Design the hub that joins a rubber tyre to the driven axle of an indoor service robot. Distances run inward from the wheel's outer face.
- Tyre: 32 mm wide, bore 88.1 mm, bonded on; its outer side is level with the outer face.
- Axle: 11.98 mm, with a 4 mm wide key whose top stands 7.5 mm from the axis. The key is 10 mm long with round ends.
- The hub is clamped between a 17 mm shoulder at 11 mm and an 18 mm washer on the outer face.
- A fixed bearing housing, 48 mm across, reaches out to 12.3 mm from the outer face, so the hub must turn round it.
- Torque 3 N m at most; radial load 300 N on a sill.
- Low mass, as it rides below the suspension.
- Wet floors. 400 a year.

The tyre has to sit over the bearing housing, so the hub is a dish: a web at the outer end and a rim that reaches back 32 mm. It is turned from 6061-T6 bar, which needs no tool at this volume and stands up to wet floors.

The web is 11 mm thick, the length between shoulder and washer, and stays 1.3 mm clear of the housing's end. The rim is 88 mm outside and 78 inside: 5 mm of wall, with 15 mm of air round the housing.

The 12 mm bore has a broached keyway, 4 mm wide and 7.8 mm from the axis, so the key's top is free by 0.3 mm. At 3 N m the key pushes with 500 N on about 6 × 1.8 mm of flank, or 46 MPa, which aluminium takes easily. Six 18 mm holes on a 50 mm circle take some 45 g out of the web.

The model, in CadQuery:

```python
"""Wheel hub. z runs outward along the axle, and the wheel's outer face is at z = 72."""

import cadquery as cq

TRACK = 440
WHEEL_W = 32
RIM_D = 88
RIM_BORE = 78
WEB_T = 11
GEAR_X = 164
KEY = 4
BEARING_D = 12
WHEEL_END = (TRACK + WHEEL_W) / 2 - GEAR_X
HUB_KEYWAY = 7.8

LEAD = 0.5  # lead-in chamfers
HUB_AT, HUB_HOLES_D, HUB_HOLE_D = WHEEL_END - WHEEL_W, 50, 18
HUB_RIM = [(RIM_D / 2 - LEAD, HUB_AT), (RIM_D / 2, HUB_AT + LEAD), (RIM_D / 2, WHEEL_END)]
HUB_DISH = [(RIM_BORE / 2 + LEAD, HUB_AT), (RIM_BORE / 2, HUB_AT + LEAD), (RIM_BORE / 2, WHEEL_END - WEB_T), (BEARING_D / 2, WHEEL_END - WEB_T)]

body = (
    cq.Workplane("XZ")
    .polyline([*HUB_RIM, (BEARING_D / 2, WHEEL_END), *HUB_DISH[::-1]])
    .close()
    .revolve(360, (0, 0), (0, 1))
)
hub = (
    body.faces(">Z")
    .workplane(origin=(0, 0, WHEEL_END))
    .polarArray(HUB_HOLES_D / 2, 90, 360, 6)
    .hole(HUB_HOLE_D, WEB_T)
    .faces(">Z")
    .workplane(origin=(0, 0, WHEEL_END))
    .center(0, HUB_KEYWAY / 2)
    .rect(KEY, HUB_KEYWAY)
    .cutBlind(-WEB_T)
)

result = hub
```
